- The upright outer wall of a driverless carrier; it carries controls.
- Heights are from the floor, lengths from the vehicle's middle.
- Surrounds a floor plate 622 × 438 mm: nose R894, front corners R84, rear corners R74.
- Top: a welded rim, underside at 358. Its outer edge rests on the wall, and a rack's foot may press on it with 736 N. Along each side four bearers on the frame also prop it, 28 and 84 ahead and behind.
- Left side: a door, 169 × 213, centred at 241.
- Nose centre: stop-button well, 70 across, at 309; snap-in gauge, 58 × 29, at 243; 22 mm button at 198.
- Front corners, 53° from ahead: 22 mm button at 311; light lens, 99.6 × 7.6 upright, at 216; M18 sensor at 98.
- Nose: M18 sensors at 98, central and 100 to each side.
- Rear, at 300: 22 mm units at 0, 60 and 110 right; M10 stud 110 left.
- Sides: bracket tabs, 112 ahead and behind: angles 25 × 6 of 2 mm sheet, top at 129, short leg down at the front.
- Bumper: top at 50, from 214 forward.
- Under load the rear sinks 8; keep 10 above the floor.
- 200 a year.

The wall has to keep its shape, hold light units and prop the rim. Even on 100 mm of its edge, 736 N makes only 5 MPa, so 1.5 mm DC01 is enough, and it rolls and welds well. Over the door only a strip 9 mm high is left, with a section modulus of 1.5 × 9² / 6 = 20.25 mm³. Alone, with the foot at mid-span, it would see 736 × 172 / 8 / 20.25 = 781 MPa and fold, so there the frame's bearers have to carry the rim. Pressing tools make no sense for 200 a year.

It is one laser-cut blank with its openings already in it. It is rolled to R900 at the nose, R90 and R80 at the corners, and closed by one weld in the flat rear wall, where grinding is easy. That keeps 4.5 mm between its inside and the floor plate.

The skirt ends at 22 mm, which leaves 14 when the rear sinks. From 214 mm forward the wall stops at 50.3, just above the bumper.

The door opening is 172 × 216, a gap of 1.5 all round. Buttons get 22.3 mm holes and sensors 18.5.

Bezels and nuts cover most cut edges. The skirt and the openings for door, stop well and lights stay within reach of a hand, so their edges are broken by 0.3 mm. For stop well and lights the outside is enough, as the well and the light units cover the inside. A hand that reaches through the door opening, though, meets its inside edge on the way back, and would find it sharp, so that edge is broken by 0.3 mm too.

The model, in FreeCAD:

```python
"""Shell wall. The skirt's edge and the openings that no bezel covers are dressed."""

from math import asin, atan2, cos, degrees, hypot, radians, sin, sqrt
import FreeCAD as App
import Part
from FreeCAD import Vector

LENGTH, WIDTH, HEIGHT = 680, 450, 360
SIDE = WIDTH / 2
LEFT, RIGHT = -1, 1
SIDES = (LEFT, RIGHT)
CLEARANCE = {3: 3.4, 4: 4.5, 5: 5.5, 6: 6.6, 8: 9, 10: 11}
EDGE_BREAK = 0.3  # on the cut edges that a hand meets, where the piece is too long for the tumbler
END_X = 317
SKIRT_Z = 22
WALL_T, RIM_T = 1.5, 2
BOW_R, NOSE_R, TAIL_R = 900, 90, 80
ROLL_FLAT = 2  # a flat between the bow and each corner
BOW_X = BOW_R - END_X
NOSE_Y = SIDE - NOSE_R
NOSE_X = BOW_X - sqrt((BOW_R - NOSE_R) ** 2 + ROLL_FLAT ** 2 - NOSE_Y ** 2)
TAIL_X, TAIL_Y = END_X - TAIL_R, SIDE - TAIL_R
HATCH_W = 172
HATCH_H = 216
SILL_Z = 133
HATCH_R = 2
HATCH_Z = SILL_Z + HATCH_H / 2
BRACKET_X, BRACKET_Z, BRACKET_W, TAB_LEG, TAB_PLAY = 112, 129, 25, 6, 0.15
STOP_Z = 309
WELL_D = 70
GAUGE_Z = 243
GAUGE_CUT = (58.6, 29.6)
POWER_Z, BUTTON_Z, CORNER_ANGLE = 198, 311, 53
BUTTON_HOLE = 22.3
SENSOR_Z, SENSOR_Y = 98, 100
SENSOR_ANGLE = degrees(asin(SENSOR_Y / BOW_R))
SENSOR_HOLE = 18.5
LIGHT_Z, LIGHT_W, LIGHT_L = 216, 8, 100
REAR_Z, ISOLATOR_Y, CHARGE_Y, RELEASE_Y, ANTENNA_Y, ANTENNA_THREAD = 300, 0, 60, 110, -110, 10  # rear wall
BUMPER_TOP = 50
BUMPER_END_X = -214
BUMPER_GAP = 0.3
SHEET_T = 2
RIM_Z = HEIGHT - RIM_T
REACH = 4 * WALL_T  # of each cutter, to both sides of its plane


def facing(origin, normal):
    """An upright placement whose z is the given level normal and whose y points up."""
    up = Vector(0, 0, 1)
    return App.Placement(origin, App.Rotation(up.cross(normal), up, normal, "ZYX"))


def on_bow(angle, z):
    normal = Vector(-cos(radians(angle)), sin(radians(angle)), 0)
    return facing(Vector(BOW_X, 0, z) + normal * BOW_R, normal)


def on_corner(side, z, angle=CORNER_ANGLE):
    normal = Vector(-cos(radians(angle)), side * sin(radians(angle)), 0)
    return facing(Vector(NOSE_X, side * NOSE_Y, z) + normal * NOSE_R, normal)


def on_side(side, x, z):
    return facing(Vector(x, side * SIDE, z), Vector(0, side, 0))


def on_rear(y, z):
    return facing(Vector(END_X, y, z), Vector(1, 0, 0))


SENSOR_SPOTS = [on_corner(LEFT, SENSOR_Z), *[on_bow(k * SENSOR_ANGLE, SENSOR_Z) for k in (-1, 0, 1)], on_corner(RIGHT, SENSOR_Z)]


def bow_angle():
    """Half the angle of the bow."""
    return degrees(asin(NOSE_Y / hypot(BOW_R - NOSE_R, ROLL_FLAT)) - atan2(ROLL_FLAT, BOW_R - NOSE_R))


def plan(out=0.0):
    """The body's outline from above, moved outward by out."""
    a, side = radians(bow_angle()), SIDE + out
    bow_end = Vector(BOW_X - (BOW_R + out) * cos(a), (BOW_R + out) * sin(a), 0)
    corner_start = bow_end + Vector(sin(a), cos(a), 0) * ROLL_FLAT
    nose_mid, tail_mid = (a + radians(90)) / 2, radians(45)
    bow = Part.Arc(Vector(bow_end.x, -bow_end.y, 0), Vector(-END_X - out, 0, 0), bow_end).toShape()
    rear = Part.LineSegment(Vector(END_X + out, TAIL_Y, 0), Vector(END_X + out, -TAIL_Y, 0)).toShape()
    flanks = []
    for s in SIDES:
        flat_start = Vector(bow_end.x, s * bow_end.y, 0)
        flat_end = Vector(corner_start.x, s * corner_start.y, 0)
        nose_end = Vector(NOSE_X, s * side, 0)
        tail_start = Vector(TAIL_X, s * side, 0)
        tail_end = Vector(END_X + out, s * TAIL_Y, 0)
        on_nose = Vector(NOSE_X, s * NOSE_Y, 0) + Vector(-cos(nose_mid), s * sin(nose_mid), 0) * (NOSE_R + out)
        on_tail = Vector(TAIL_X, s * TAIL_Y, 0) + Vector(cos(tail_mid), s * sin(tail_mid), 0) * (TAIL_R + out)
        flanks.append([
            Part.LineSegment(flat_start, flat_end).toShape(),
            Part.Arc(flat_end, on_nose, nose_end).toShape(),
            Part.LineSegment(nose_end, tail_start).toShape(),
            Part.Arc(tail_start, on_tail, tail_end).toShape(),
        ])
    left, right = flanks
    return Part.Wire([bow, *right, rear, *reversed(left)])


def bracket_section(leg, grow=0.0):
    """The section of a bent sheet, upright in XZ."""
    top, back = grow, -BRACKET_W / 2 - grow
    end, foot = BRACKET_W / 2 + grow, -leg - grow
    t, r = SHEET_T + 2 * grow, SHEET_T - grow  # r: inside radius
    x, z = back + t + r, top - t - r  # centre of the bend
    c = sqrt(0.5)
    return Part.Face(Part.Wire([
        Part.LineSegment(Vector(end, 0, top), Vector(x, 0, top)).toShape(),
        Part.Arc(Vector(x, 0, top), Vector(x - c * (r + t), 0, z + c * (r + t)), Vector(back, 0, z)).toShape(),
        Part.LineSegment(Vector(back, 0, z), Vector(back, 0, foot)).toShape(),
        Part.LineSegment(Vector(back, 0, foot), Vector(back + t, 0, foot)).toShape(),
        Part.LineSegment(Vector(back + t, 0, foot), Vector(back + t, 0, z)).toShape(),
        Part.Arc(Vector(back + t, 0, z), Vector(x - c * r, 0, z + c * r), Vector(x, 0, top - t)).toShape(),
        Part.LineSegment(Vector(x, 0, top - t), Vector(end, 0, top - t)).toShape(),
        Part.LineSegment(Vector(end, 0, top - t), Vector(end, 0, top)).toShape(),
    ]))


def round_cutter(diameter, place):
    return Part.makeCylinder(diameter / 2, 2 * REACH, Vector(0, 0, -REACH)).transformed(place.toMatrix())


def box_cutter(width, height, place, radius=0):
    box = Part.makeBox(width, height, 2 * REACH, Vector(-width / 2, -height / 2, -REACH))
    if radius:
        box = box.makeFillet(radius, [e for e in box.Edges if e.BoundBox.ZLength > REACH])
    return box.transformed(place.toMatrix())


def slot_cutter(length, width, place):
    """An upright slot with round ends."""
    r, h, z = width / 2, (length - width) / 2, -REACH
    section = Part.Face(Part.Wire([
        Part.LineSegment(Vector(r, -h, z), Vector(r, h, z)).toShape(),
        Part.Arc(Vector(r, h, z), Vector(0, h + r, z), Vector(-r, h, z)).toShape(),
        Part.LineSegment(Vector(-r, h, z), Vector(-r, -h, z)).toShape(),
        Part.Arc(Vector(-r, -h, z), Vector(0, -h - r, z), Vector(r, -h, z)).toShape(),
    ]))
    return section.extrude(Vector(0, 0, 2 * REACH)).transformed(place.toMatrix())


def inner_edges(face):
    return [e for wire in face.Wires if not wire.isSame(face.OuterWire) for e in wire.Edges]


def middle(edge):
    return edge.valueAt((edge.FirstParameter + edge.LastParameter) / 2)


outline = plan()
rise = Vector(0, 0, RIM_Z - SKIRT_Z)
wall = Part.Face(outline).extrude(rise).cut(Part.Face(plan(-WALL_T)).extrude(rise))
wall = wall.translated(Vector(0, 0, SKIRT_Z))
wall = wall.cut(Part.makeBox(LENGTH, 2 * WIDTH, HEIGHT, Vector(BUMPER_END_X - LENGTH, -WIDTH, BUMPER_TOP + BUMPER_GAP - HEIGHT)))
wall = wall.cut([
    box_cutter(HATCH_W, HATCH_H, on_side(LEFT, 0, HATCH_Z), HATCH_R),
    round_cutter(WELL_D, on_bow(0, STOP_Z)),
    *[slot_cutter(LIGHT_L, LIGHT_W, on_corner(s, LIGHT_Z)) for s in SIDES],  # the right corner mirrors the left
])

mouths = [e for face in wall.Faces for e in inner_edges(face)
          if outline.distToShape(Part.Vertex(middle(e).x, middle(e).y, 0))[0] < 0.01]
skirt = [e for e in wall.Edges
         if e.BoundBox.ZLength < 0.01 and e.BoundBox.ZMax < BUMPER_TOP + 1 and e.Length > (WALL_T + ROLL_FLAT) / 2]
# a hand that reaches through the hatch's opening meets its inside edge on the way back
hatch_inside = [e for face in wall.Faces if face.BoundBox.YLength < 0.01
                for e in inner_edges(face) if middle(e).y > WALL_T / 2 - SIDE]
wall = wall.makeChamfer(EDGE_BREAK, mouths + hatch_inside + skirt)

tab = bracket_section(TAB_LEG, TAB_PLAY).extrude(Vector(0, 2 * REACH, 0))
wall = wall.cut([
    *[tab.translated(Vector(x, y - REACH, BRACKET_Z)) for x in (-BRACKET_X, BRACKET_X) for y in (-SIDE, SIDE - 2 * WALL_T)],
    box_cutter(*GAUGE_CUT, on_bow(0, GAUGE_Z)),
    round_cutter(BUTTON_HOLE, on_bow(0, POWER_Z)),
    *[round_cutter(BUTTON_HOLE, on_corner(s, BUTTON_Z)) for s in SIDES],
    *[round_cutter(BUTTON_HOLE, on_rear(y, REAR_Z)) for y in (ISOLATOR_Y, CHARGE_Y, RELEASE_Y)],
    round_cutter(CLEARANCE[ANTENNA_THREAD], on_rear(ANTENNA_Y, REAR_Z)),
    *[round_cutter(SENSOR_HOLE, spot) for spot in SENSOR_SPOTS],
])

result = wall
Part.show(result)
```
